This is the lower centre plate of a small electric quadcopter. It ties arms, legs and payload rails together and shares out the battery's current. Quantity: 3,000 a year.

Positions are in mm from the centre, x sideways, y to the rear.

- Arms: M2.5 screws at (±44.8, ±61.3) and (±61.3, ±44.8). Each arm pushes in the plate's plane with 62 N.
- Leg sockets: M2.5 at x = ±30.8 and ±56.8, y = ±14. A hard landing puts 59 N on one leg. The sockets' flanges, 36 x 38 mm, lie against the plate's underside; each has an opening 12.7 mm wide at (±40.3, 0), with room for a solder joint.
- Rail hangers: 2.9 mm pegs at (±30, ±74.5), M2.5 screws 7 mm to each side in x.
- Aerial holder: M2.5 at (±8, 60), leads through (0, 60).
- Battery, 34 mm wide, strapped below with a 16 mm strap at y = -12.
- Current: 11.1 V, 48 A for a minute, 62 A peak, in by 12 AWG leads at the left or right edge, out by a 17 AWG pair at each arm root.
- A low-current voltage signal for the autopilot.

One board can do both jobs, structure and wiring, so I make it from 1.6 mm FR4 with heavy copper, one plane for each pole. Both planes are left out in a 7 mm circle round every screw hole, because a steel screw with its 4.5 mm head would short the battery if it touched both. It is drilled and routed, which makes any outline possible as long as inner corners are round.

The arm screws sit 6 mm or more inside the edge, hole edge to plate edge, because the arms push in the plane there. M2.5 screws get 2.7 mm holes, and the hanger pegs 3.2 mm. Two slots, 20 x 3 mm, pass the 16 mm strap close beside the battery.

The battery leads are soldered into 3 mm holes and the controller leads into 1.6 mm holes. Two slots beside the battery leads take a cable tie, so a tug on the leads doesn't reach the solder. Two 1 mm holes take the voltage signal's wires, and a 10k/3k3 divider on the plate brings the pack's voltage down to a quarter for them. The plate runs out into a slotted tongue at the front and a slotted tail at the rear, with two windows between.

The part in CadQuery (millimetres):

```python
"""Power plate."""

from math import cos, radians, sin
import cadquery as cq

ARM_ANGLES = (225, 315, 45, 135)
PLATE = 1.6
LOWER = 256  # floor to the power plate
WAIST_X = 69
WAIST_HALF = 19
OUTER_SCREW = (75, 11.7)
CLEAR_M25, CLEAR_M3 = 2.7, 3.2
POWER_CORNER, POWER_CORNER_HALF = 82.5, 19.5
TONGUE, TONGUE_HALF = 107.5, 39
TAIL, TAIL_HALF = 95, 39
TONGUE_SLOTS, TONGUE_SLOT_Y, TONGUE_SLOT = (4.5, 14.8, 24.2), -91, (18, 4.2)
TONGUE_EYE = ((33, -81.5), (38.5, -81.5), (34.5, -101.5), (33, -101.5))
TAIL_SLOTS, TAIL_SLOT = (69.5, 78, 86.5), (34, 4.5)
HATCH, HATCH_FRONT, HATCH_REAR = (36, 14), -51.5, 37
HATCH_R = 2.5
STRAP_Y, STRAP_W, STRAP_T = -12, 16, 1.2
ESC_PAD, PLUS_SIDES = (62, 12), (-1, 1, -1, 1)  # solder pads, along and across each arm; the side that plus is on
BATTERY_PLUS, BATTERY_MINUS, MAIN_HOLE, BRANCH_HOLE = (-42, 0), (-44, -25), 3, 1.6  # plated holes in the pads
RELIEF_AT, RELIEF_W = (-64, -23), 8.4  # the tie over the battery lead
SENSE_PADS, SENSE_HOLE = ((25, 39), (29, 39)), 1  # a quarter of the pack's voltage, and ground, for the autopilot
AERIAL_Y, AERIAL_HOLE, AERIAL_SCREWS = 60, 4, 16  # the aerial holder under the tail
TIE_W = 2.5
TIE_T = 1
TRACK, SPLAY = 320, 26
SLEEVE_D = 21
SKID_Z = SLEEVE_D / 2
LEG_SPAN = (LOWER - SKID_Z) / cos(radians(SPLAY))
SOCKET_X = TRACK / 2 - LEG_SPAN * sin(radians(SPLAY))
FLANGE_X = 3.5
FLANGE_HOLES = (26, 28)
RAILS = 60
HANGER_Y = 74.5
HANGER_SCREWS = 14
BATTERY = (34, 115, 32)
SIDES = (-1, 1)


def turned(angle, along, across):
    """A point given along and across an arm, in the frame's x and y."""
    a = radians(angle)
    return along * cos(a) - across * sin(a), along * sin(a) + across * cos(a)


POST_HOLES = [turned(a, OUTER_SCREW[0], s * OUTER_SCREW[1]) for a in ARM_ANGLES for s in SIDES]
SOCKET_HOLES = [(s * (SOCKET_X + FLANGE_X + u * FLANGE_HOLES[0] / 2), v * FLANGE_HOLES[1] / 2) for s in SIDES for u in SIDES for v in SIDES]
HANGERS = [(s * RAILS / 2, e * HANGER_Y) for s in SIDES for e in SIDES]
HANGER_HOLES = [(x + s * HANGER_SCREWS / 2, y) for x, y in HANGERS for s in SIDES]
AERIAL_HOLES = [(s * AERIAL_SCREWS / 2, AERIAL_Y) for s in SIDES]
ESC_PADS = [(turned(a, ESC_PAD[0], s * ESC_PAD[1]), turned(a, ESC_PAD[0], -s * ESC_PAD[1])) for a, s in zip(ARM_ANGLES, PLUS_SIDES)]  # plus, minus

(ax, ay), (bx, by) = turned(45, POWER_CORNER, -POWER_CORNER_HALF), turned(45, POWER_CORNER, POWER_CORNER_HALF)
half = [(TONGUE_HALF, -TONGUE), (bx, -by), (ax, -ay), (WAIST_X, -WAIST_HALF), (WAIST_X, WAIST_HALF), (ax, ay), (bx, by), (TAIL_HALF, TAIL)]

plate = (
    cq.Workplane("XY")
    .polyline(half + [(-x, y) for x, y in half[::-1]])
    .close()
    .extrude(PLATE)
    .edges("|Z")
    .fillet(4)
    .faces(">Z")
    .workplane(origin=(0, 0, 0))
)

plate = (
    plate.pushPoints([(0, HATCH_FRONT), (0, HATCH_REAR)])
    .rect(HATCH[0] - 2 * HATCH_R, HATCH[1] - 2 * HATCH_R)
    .offset2D(HATCH_R)
    .cutThruAll()
    .pushPoints([(0, y) for y in TAIL_SLOTS])
    .slot2D(*TAIL_SLOT)
    .cutThruAll()
    .pushPoints([(side * x, TONGUE_SLOT_Y) for side in SIDES for x in TONGUE_SLOTS])
    .slot2D(*TONGUE_SLOT, 90)
    .cutThruAll()
)
for side in SIDES:
    plate = plate.polyline([(side * x, y) for x, y in TONGUE_EYE]).close().offset2D(1.3).cutThruAll()

plate = (
    plate.pushPoints([(side * (BATTERY[0] + STRAP_T) / 2, STRAP_Y) for side in SIDES])
    .slot2D(STRAP_W + 4, 3, 90)  # for the battery strap
    .cutThruAll()
    .pushPoints([(RELIEF_AT[0], RELIEF_AT[1] + side * (RELIEF_W + TIE_T + 0.5) / 2) for side in SIDES])
    .slot2D(TIE_W - 0.3 + TIE_T + 0.5, TIE_T + 0.5)
    .cutThruAll()
)

plate = (
    plate.pushPoints(POST_HOLES + SOCKET_HOLES + HANGER_HOLES + AERIAL_HOLES)
    .hole(CLEAR_M25)
    .pushPoints([(0, AERIAL_Y)])
    .hole(AERIAL_HOLE)
    .pushPoints(HANGERS)
    .hole(CLEAR_M3)
    .pushPoints([BATTERY_PLUS, BATTERY_MINUS])
    .hole(MAIN_HOLE)
    .pushPoints([at for pair in ESC_PADS for at in pair])
    .hole(BRANCH_HOLE)
    .pushPoints(SENSE_PADS)
    .hole(SENSE_HOLE)
)

result = plate
```
